Design the fixed track for one row of 4 mm balls in a linear slide. Each slide has two, so 3,000 a year. Measure from the ball row's centre, outward being away from the carriage.

The carriage's end pieces reach 0.1 mm outward, with a 3.4 mm round tip on the row's centre, and must not touch. The track sits in an aluminium wall that can be formed over it; the wall's inner face is 1 mm outward, and mounting holes begin 7.5 mm outward. End blocks stand 488 mm apart. A 0.8 mm wire travels with the balls, its centre 2.45 mm outward, and must run free. The carriage is slid on from one end, with its balls in place.

Balls must bear up, down and sideways without play. The worst one carries about 225 N plus some 50 N of preload. The track must be straight within 0.05 mm over 300 mm after it is fixed. Grease, dry air.

Ball contact at this load needs hard steel, so it is 100Cr6 bar, grooved soft, hardened through and then ground. The bar is 5 × 9.2 mm and 487 mm long, half a millimetre short of each block. Its back lies 5.5 mm from the balls' centre, 2 mm before the mounting holes.

The groove is a Gothic arch of 2.08 mm radius, 0.52 of the ball's diameter. Its two flanks touch the ball at 45 degrees, so one row takes load up, down and outward. A root slot 1.6 mm wide, 3.2 mm from the balls' centre, clears the grinding wheel and leaves 0.35 mm beyond the wire. Behind it 2.3 mm of steel remains.

Both front edges have 1.5 mm bevels, over which the wall's aluminium is rolled. That can shift the bar, so the arch keeps its stock until the bar is fixed.

CAD program (build123d, mm):

```python
"""Raceway. About the centre of the ball row."""

import math
from build123d import *

BASE_L = 488
BALL_D = 4
ROW_GAP = 1  # between slider and raceway
ARCH_R = 0.52 * BALL_D
ARCH_SHIFT = (ARCH_R - BALL_D / 2) / math.sqrt(2)
MOUTH_L, CROWN_L, CROWN = 1.5, 7, 0.03  # both ends of the groove open to WAY_D and are crowned, so that the balls take up their load by degrees as the carriage is slid on
ROOT_W, ROOT_DEPTH = 1.6, 3.2  # relief for the grinding wheel and the retainer wire, from the balls' centre
RACE_T, RACE_H, RACE_EDGE, RACE_END = 5, 9.2, 1.5, 0.5  # the base's lips are rolled over its bevelled edges, and then its arch is ground
WAY_D = 4.7
MIN = Align.MIN
MID = Align.CENTER


def outline(corners):
    """A face from its corners; a third number is that corner's radius."""
    with BuildSketch() as face:
        Polygon(*[p[:2] for p in corners], align=None)
        for u, v, r in (p for p in corners if len(p) > 2):
            fillet(face.vertices().sort_by_distance((u, v, 0))[0], r)
    return face.sketch


def on_x(x, points):
    return [(x, y, z) for y, z in points]


PLUS_X = (1, 0, 0)
MINUS_X = (-1, 0, 0)


def ball_groove(y, z, toward):
    """The Gothic arch for a ball at (y, z), in a face that lies toward +y or -y of it."""
    with BuildSketch() as groove:
        with Locations((y - toward * ARCH_SHIFT, z - ARCH_SHIFT)):
            Circle(ARCH_R)
        with Locations((y - toward * ARCH_SHIFT, z + ARCH_SHIFT)):
            Circle(ARCH_R, mode=Mode.INTERSECT)
        with Locations((y + toward * ROOT_DEPTH / 2, z)):
            Rectangle(ROOT_DEPTH, ROOT_W)
    return groove.sketch


def groove_entry():
    """Radius about the balls' line, and depth from the end: the mouth and the crown, which runs out into the arch."""
    return [(WAY_D / 2, 0), (BALL_D / 2 + CROWN, MOUTH_L), (BALL_D / 2 - CROWN / 3, CROWN_L)]


def groove_entries(x0, x1, rows):
    """What is ground out of both ends of the grooves along rows."""
    section = outline([(0, 0), *groove_entry(), (0, CROWN_L)])
    with BuildPart() as entry:
        revolve(Plane.XZ * section, axis=Axis.Z)
    return [toward(way, place) * entry.part for x, way in ((x0, PLUS_X), (x1, MINUS_X)) for place in on_x(x, rows)]


def toward(way, place):
    """Places a piece that is built along Z so that its Z points along way."""
    return Location(Plane(origin=place, x_dir=(0, 1, 0) if way[0] else (1, 0, 0), z_dir=way))


groove, entries = ball_groove(0, 0, 1), groove_entries(RACE_END, BASE_L - RACE_END, [(0, 0)])
with BuildPart() as raceway:
    with BuildSketch(Plane.YZ.offset(RACE_END)) as section:
        with Locations((ROW_GAP / 2, 0)):
            Rectangle(RACE_T, RACE_H, align=(MIN, MID))
        chamfer(section.vertices().group_by(Axis.X)[0], RACE_EDGE)
        add(groove, mode=Mode.SUBTRACT)
    extrude(amount=BASE_L - 2 * RACE_END)
    add(entries, mode=Mode.SUBTRACT)

result = raceway.part
```
